- Job: hold the front rotor bearing of a small motor in line with its stator, between motor and gear set.
- Datum: the face of the spacer ring (28 to 30 mm across) on which the part stands; plus is toward the gears.
- Case: bore 30 mm.
- Bearing 683, 7 mm outside, 3 wide, from -2.4 to +0.6. Its outer ring must slide, and is pushed toward plus with 4 N.
- Motor side: windings between 17 and 27 mm across reach up to -0.5; the spinning magnet, 14.4 across, reaches -3.2.
- Gear side: the gear housing stands on the part at +3, outside 27.2 mm. Inside that, gears reach down to +1.4.
- A 5 mm sun gear on the 3 mm shaft begins at +1.4. Shaft, magnet, bearings and sun gear go in as one from the motor side, so the sun gear must pass through the part.
- Air gap between magnet and stator: 0.3 mm.
- Needed: 840 a year.

The 0.3 mm air gap rules this part. Bearing seat and rim are turned from 6061 bar in one clamping, which keeps them concentric, and the 29.96 mm rim can shift only 0.02 mm in the case.

Windings and gears leave 1.9 mm between them, so the web is 1.2 mm thick and lies between 0 and 1.2. The bearing is thicker than that; a 10 mm boss reaches 2.4 mm toward the motor, inside the windings and 0.8 mm short of the magnet. The seat is 7.01 mm, so the outer ring slides under the preload, and stops at a 0.6 mm lip. The lip's 5.8 mm hole touches only the outer ring and lets the 5 mm sun gear through when the rotor goes in.

A rim 3 mm high, bored to 27.4 mm, carries the gear housing and takes its nose inside. The outer edge is chamfered to enter the case.

CAD program (build123d, mm):

```python
"""Motor shield. Carries the front rotor bearing; z = 0 lies against the stator's spacer."""

from build123d import *

LEAD_IN = 0.3
SLIP = 0.04
IN_SEAT = 0.01
ROTOR_BEARING = (3, 7, 3)  # 683
ROTOR_SEAT = ROTOR_BEARING[1] + IN_SEAT  # G6: the rotor goes in with its bearings on, and their outer rings slide
BORE_D = 30
SHIELD_RIM, SHIELD_WEB, SHIELD_LIP, SHIELD_RECESS, SHIELD_BOSS = 3, 1.2, 0.6, 27.4, 10
SHIELD_SEAT = ROTOR_BEARING[2] - SHIELD_LIP


def half_section(profile):
    """The sketch of a turned piece, from its (diameter, z) corners."""
    with BuildSketch(Plane.XZ) as section:
        Polygon(*[(d / 2, z) for d, z in profile], align=None)
    return section.sketch


C = LEAD_IN


def shield_hub(seat_l, lip):
    return [(5.8, SHIELD_WEB), (5.8, lip), (ROTOR_SEAT, lip), (ROTOR_SEAT, C - seat_l), (ROTOR_SEAT + 2 * C, -seat_l), (SHIELD_BOSS, -seat_l), (SHIELD_BOSS, 0), (BORE_D - SLIP, 0)]


SHIELD_PROFILE = [*shield_hub(SHIELD_SEAT, SHIELD_LIP), (BORE_D - SLIP, SHIELD_RIM - C), (BORE_D - SLIP - 2 * C, SHIELD_RIM), (SHIELD_RECESS, SHIELD_RIM), (SHIELD_RECESS, SHIELD_WEB)]
profile = SHIELD_PROFILE

with BuildPart() as part:
    revolve(half_section(profile), Axis.Z)

result = part.part
```
